The bed joins a grinding column to a workpiece slide, and only its stiffness keeps them true. Datum: middle of the underside, x along the slide.

- Frame pads take M12 bolts from below at x ±315, y ±192. Posts stand 740 apart.
- Rail and column seats lie in one plane, 230 up.
- Column: M12 at x -313, y ±60 and x -170, y ±75; two 8 mm dowels at x -170, y ±40.
- Two size 20 rails, 340 long, 130 apart, centred on x 105; M5 screws at 60 pitch.
- Ball screw midway between them, axis 5 below the rail seats. Its supports stand 25 below the axis; a 60 mm square servo follows at x 220, plugs down.
- A splash tray lies 170 up round the seats, with its drain at x 230, y 165.
- The bellows' end plates take M6 at x -122.5 and 332.5, y ±70. Two 12 mm stop pins stand at x -64 and 114, y 32.5, 30 below the rail seats.
- Three position sensors sit at x 35, 113 and 191, y -94, 8 below the rail seats. Their leads and the servo's cables leave through the rear wall (+y) at x 320, 75 up; an M5 earth stud stands on that wall at x 270, 60 up.
- Loads: 50 N of grinding force, 4200 N when the slide hits a stop.
- Spray and sludge; 40 a year.

The loads are low, so the bed is shaped for stiffness and lasting accuracy. Grey iron damps well and scrapes well. At 40 a year a foam pattern in sand avoids core boxes. The casting is roughed, stress-relieved and then finished, the column's seat is scraped, and the unmachined faces are painted.

The body is 730 x 500 with 20 mm walls, a 40 mm deck and 16 mm ribs. A plinth of 680 x 200 rises 60 mm above the deck, through the tray, so column and rails share one piece of iron above the water.

The ball screw lies in a channel 84 wide and 30 deep, which drops to 40 for the servo. The plinth's top is 65 mm thick there, so 25 mm remain under the well, apart from a window for the plugs. A 3 mm edge sets one rail straight.

Only four lugs touch the frame; the walls end 4 mm higher. Cross holes of 45 mm take lifting bars.

The model, in CadQuery:

```python
"""Bed."""

import cadquery as cq

SIDES = (-1, 1)
PITCH = {3: 0.5, 4: 0.7, 5: 0.8, 6: 1, 12: 1.75}
RUN_OUT = 3  # pitches of core hole under a blind thread
DRAIN_X = 230
DRAIN_Y = 165
TUBE = 50
PLATE_T = 12
BED_RAIL_Z = 433
BED_Z = BED_RAIL_Z + TUBE / 2 + PLATE_T
BED_L, BED_W, BED_H, BED_DECK, BED_WALL, BED_RIB = 730, 500, 170, 40, 20, 16
BED_RIB_X, BED_LUG, PLINTH_DECKS = 120, 35, (45, 65, 65)
CAST_R, PAD_H = 10, 4  # corners of cast rooms; how far a machined pad stands proud
BED_PORT, BED_EARTH = (320, 545), (270, 530)  # in the rear wall: x and height over the floor
PORT_SIZE = (50, 60)
BED_BOLT_X, BED_BOLT_Y = 315, 192
PLINTH_L, PLINTH_W, PLINTH_H, PLINTH_R = 680, 200, 60, 4
PLINTH_TOP = BED_H + PLINTH_H
TRAY_SCREWS = (560, 470)
LEAD_SEAL_D = 20
STROKE, RAIL_L, CHANNEL_END = 65, 340, 219  # travel each way, rail length, end of the channel
CARRIAGE_L = 200
CARRIAGE_T = 20
RAIL_SPAN = 130
RAIL_PITCH = 60
RAIL_W = 20
BLOCK_H = 30
CARRIAGE_TOP = BLOCK_H + CARRIAGE_T
CHANNEL_W, CHANNEL_D, WELL_D, CHANNEL_R = 84, 30, 40, 8
OVERRUN = 20
NUT_FACE = -65
NUT_L = 50
NUT_FLANGE = 10
HOLDER_T = 30
SUPPORT_HOLES = 46
MOTOR_OFF = 95  # servo flange from the screw's shoulder
BRACKET_L = 45
BUFFER_D = 18
BUFFER_H = 14
BUFFER_Y = 32.5
BUFFER_PIN = (12, 35)
DATUM_H = 3
LANE_Y, LANE_D, LEAD_Y, LEAD_CLIP, LEAD_HOLE = -78, 8, -83, 10.5, (197, -72)  # rebate for the sensors and their leads
SENSOR_Y = -94
DOG_L = 30
BELLOWS_L = 120
END_X, END_T, END_HOLES = CARRIAGE_L / 2 + BELLOWS_L, 15, 140
WHEEL_X = -65
HEAD_REACH = 100
COLUMN_X = WHEEL_X - HEAD_REACH - CARRIAGE_TOP
COLUMN_BOLTS = [(COLUMN_X + x, s * y) for x, y in ((-98, 60), (45, 75)) for s in SIDES]
COLUMN_DOWEL_D, COLUMN_DOWEL_SEAT = 8, 14
COLUMN_DOWELS = [(COLUMN_X + 45, s * 40) for s in SIDES]
X_MID = 105

SHOULDER = NUT_FACE + NUT_FLANGE + STROKE + OVERRUN / 2
THREAD_LENGTH = NUT_L + 2 * STROKE + 1.5 * OVERRUN
FREE_END = SHOULDER - THREAD_LENGTH - 4
MOTOR_FACE = SHOULDER + MOTOR_OFF


def span(size, middle=0):
    return middle - size / 2, middle + size / 2


def corners(dx, dy, x=0, y=0):
    return [(x + i * dx / 2, y + j * dy / 2) for i in SIDES for j in SIDES]


def block(x, y, z):
    """A box between three spans."""
    size = [abs(b - a) for a, b in (x, y, z)]
    return cq.Workplane("XY").box(*size, centered=False).translate((min(x), min(y), min(z)))


def level(z):
    return cq.Workplane("XY", origin=(0, 0, z))


def slide_level(z):
    """A height over the plinth, with the slide's middle as origin."""
    return cq.Workplane("XY", origin=(X_MID, 0, PLINTH_TOP + z))


def drill(face, d, depth, points):
    return face.pushPoints(points).circle(d / 2).extrude(-depth)


def tap(face, m, depth, points):
    """Blind threads, each with its core hole running on."""
    core = drill(face, round(m - PITCH[m], 1), depth + RUN_OUT * PITCH[m], points)
    return drill(face, m, depth, points).union(core)


# Casting
bed = block(span(BED_L), span(BED_W), (PAD_H, BED_H)).edges("|Z").fillet(15)
bed = bed.union(block(span(PLINTH_L), span(PLINTH_W), (BED_H, PLINTH_TOP)).edges("|Z").fillet(PLINTH_R))

inside = (BED_L / 2 - BED_WALL, BED_W / 2 - BED_WALL)
ribs = (BED_RIB_X, PLINTH_W / 2 - BED_RIB / 2)
rooms = [
    [(-end, -rib - BED_RIB / 2), span(2 * rib - BED_RIB), (rib + BED_RIB / 2, end)]
    for end, rib in zip(inside, ribs)
]
for x, deck in zip(rooms[0], PLINTH_DECKS):
    for y, top in zip(rooms[1], (BED_H - BED_DECK, PLINTH_TOP - deck, BED_H - BED_DECK)):
        bed = bed.cut(block(x, y, (-2 * CAST_R, top)).edges().fillet(CAST_R))

for i, j in corners(2, 2):  # bolting lugs, which are also its feet
    lug = block(
        (i * (BED_BOLT_X - 30), i * BED_L / 2),
        (j * (BED_BOLT_Y - 22), j * BED_W / 2),
        (0, BED_LUG),
    )
    bed = bed.union(lug.edges("|Z").fillet(15))

# for lifting bars
bed = bed.cut(
    cq.Workplane("XZ", origin=(0, -BED_W / 2, 80))
    .pushPoints([(s * 180, 0) for s in SIDES])
    .circle(45 / 2)
    .extrude(-BED_W)
)
bed = bed.cut(drill(level(BED_H), 60, BED_DECK, [(DRAIN_X, DRAIN_Y)]))

port = block(span(PORT_SIZE[0], BED_PORT[0]), (0, BED_W / 2 + PAD_H), span(PORT_SIZE[1], BED_PORT[1] - BED_Z))
bed = bed.cut(port.edges("|Y").fillet(CAST_R))

earth_face = cq.Workplane("ZX", origin=(BED_EARTH[0], BED_W / 2 + PAD_H, BED_EARTH[1] - BED_Z))
bed = bed.union(earth_face.circle(26 / 2).extrude(-PAD_H))

# the window for the motor's plugs
window = block((MOTOR_FACE + 35, CHANNEL_END - 8), span(60), (-95, 0)).edges("|Z").fillet(CAST_R)
bed = bed.cut(window.translate((X_MID, 0, PLINTH_TOP)))

# Holes for the feet, tray, column, earth and leads
bed = (
    bed.cut(drill(level(BED_LUG), 12, BED_LUG, corners(2 * BED_BOLT_X, 2 * BED_BOLT_Y)))
    .cut(tap(level(BED_H), 5, 12, corners(*TRAY_SCREWS)))
    .cut(tap(level(PLINTH_TOP), 12, 28, COLUMN_BOLTS))
    .cut(tap(earth_face, 5, 11, [(0, 0)]))
    .cut(drill(level(PLINTH_TOP), COLUMN_DOWEL_D, COLUMN_DOWEL_SEAT + 2, COLUMN_DOWELS))
    .cut(drill(slide_level(-LANE_D), LEAD_SEAL_D, 75, [LEAD_HOLE]))
)

# Slide seat
datum = block(span(RAIL_L), (CHANNEL_W / 2 - CHANNEL_R, (RAIL_SPAN - RAIL_W) / 2), (0, DATUM_H))
bed = bed.union(datum.translate((X_MID, 0, PLINTH_TOP)))

# the screw's channel and the motor's well
for start, depth in ((FREE_END - 20, CHANNEL_D), (MOTOR_FACE - BRACKET_L - CHANNEL_R, WELL_D)):
    pocket = block((start, CHANNEL_END), span(CHANNEL_W), (-depth, DATUM_H)).edges("|Z").fillet(CHANNEL_R)
    bed = bed.cut(pocket.translate((X_MID, 0, PLINTH_TOP)))

# the sensors' rebate
sensors = [(k * (DOG_L / 2 + STROKE - 2) + 8, SENSOR_Y) for k in (-1, 0, 1)]
first, edge = sensors[0][0] - 22, -PLINTH_W / 2 - 15
x, y = LEAD_HOLE
lane_corners = [(x + 14, y + 14, 7), (x - 23, y + 14, 7), (x - 23, LANE_Y, 3), (first, LANE_Y, 7)]
lane = (
    level(-LANE_D)
    .polyline([(first, edge), (x + 14, edge)] + [(px, py) for px, py, _ in lane_corners])
    .close()
    .extrude(LANE_D + DATUM_H)
)
for px, py, r in lane_corners:
    corner = cq.selectors.NearestToPointSelector((px, py, (DATUM_H - LANE_D) / 2))
    lane = lane.edges("|Z").edges(corner).fillet(r)
bed = bed.cut(lane.translate((X_MID, 0, PLINTH_TOP)))

# Size, depth, height and places of the blind threads that the slide needs
n = RAIL_L // RAIL_PITCH + 1
rail_screws = [((k - (n - 1) / 2) * RAIL_PITCH, s * RAIL_SPAN / 2) for s in SIDES for k in range(n)]
support_screws = [(x, s * SUPPORT_HOLES / 2) for x in (SHOULDER + 11, SHOULDER + 24, FREE_END) for s in SIDES]
slide_threads = [
    (5, 14, 0, rail_screws),
    (6, 15, 0, corners(2 * END_X + END_T, END_HOLES)),
    (6, 15, -CHANNEL_D, support_screws),
    (6, 13, -WELL_D, corners(14, 58, MOTOR_FACE - 30)),
    (3, 7, -LANE_D, sensors),
    (4, 8, -LANE_D, [(RAIL_L / 2 - 30, LEAD_Y - LEAD_CLIP)]),
]
for m, depth, z, points in slide_threads:
    bed = bed.cut(tap(slide_level(z), m, depth, points))

reach = STROKE + BUFFER_D / 2
buffers = [(NUT_FACE - HOLDER_T - reach, BUFFER_Y), (NUT_FACE + reach, BUFFER_Y)]
bed = bed.cut(drill(slide_level(-CHANNEL_D), BUFFER_PIN[0], BUFFER_PIN[1] - BUFFER_H, buffers))

result = bed
```
